Ropes and deck gear slide along the upper flanks of a small submarine's aft hull tube and wear its paint. A short raised strip, laid round the hull on each side, shall take that wear.

- The tube is a painted aluminium cylinder of 140 mm radius. It is a pressure hull and may not be drilled.
- The strip is centred 53° from the top, and follows the hull's curve for at least 40 mm.
- It may stand no more than 5 mm proud.
- It is replaced when worn, without harm to the tube.
- Sea water and sun.
- Quantity: 24 a year, two per vehicle.

A strip that wears in place of paint should be softer than the tube and cheap to renew. PA12 suits both, and printing gives the curve directly; a straight strip bonded round the hull would always pull at its ends.

The inside radius is 140.1 mm, which leaves a 0.1 mm bond line on the undrilled tube. The strip spans 18° of the hull, 44 mm along the curve. It is 5 mm wide and 3 mm thick, so it stands 3.1 mm proud with its adhesive, and a rope bears on it before it bears on the paint beside it. The section is a rectangle with bevelled outer corners. Square sides would stand 3.1 mm high across the way of the ropes and gear, which could catch there and lever the strip off its bond. Its outer edges therefore have a 1.5 mm bevel, along both sides and at the ends; that leaves a flat 2 mm wide and 42 mm long on top. Below the bevel the sides are upright for 1.6 mm with the adhesive, low enough for a 6 mm rope to ride up. Being only bonded, a worn strip can be pared off and a new one set in its place.

The model, in FreeCAD:

```python
"""Cross strip. The hull's axis is x and z is up. The strip is drawn over the top of the hull, and is turned 53 degrees to either side into its place."""

import FreeCAD as App
import Part
from FreeCAD import Vector

BOND = 0.1
HULL_R = 140
SOLE = HULL_R + BOND
STRIP_WIDTH = 5
CROSS_STRIP_SPAN = 9
CROSS_STRIP_THICK = 3
BEVEL = 1.5  # ropes and gear ride up it, and don't catch on the strip
x0 = -STRIP_WIDTH / 2
x1 = STRIP_WIDTH / 2
r0 = SOLE
r1 = SOLE + CROSS_STRIP_THICK
start = -CROSS_STRIP_SPAN
end = CROSS_STRIP_SPAN

outline = Part.Face(Part.makePolygon([Vector(x, 0, r) for x, r in [(x0, r0), (x1, r0), (x1, r1), (x0, r1), (x0, r0)]]))
outline.rotate(Vector(0, 0, 0), Vector(1, 0, 0), start)
ring = outline.revolve(Vector(0, 0, 0), Vector(1, 0, 0), end - start)
outer = max(ring.Faces, key=lambda f: f.CenterOfMass.z)
ring = ring.makeChamfer(BEVEL, outer.Edges)  # all round the outer face

result = ring
Part.show(result)
```
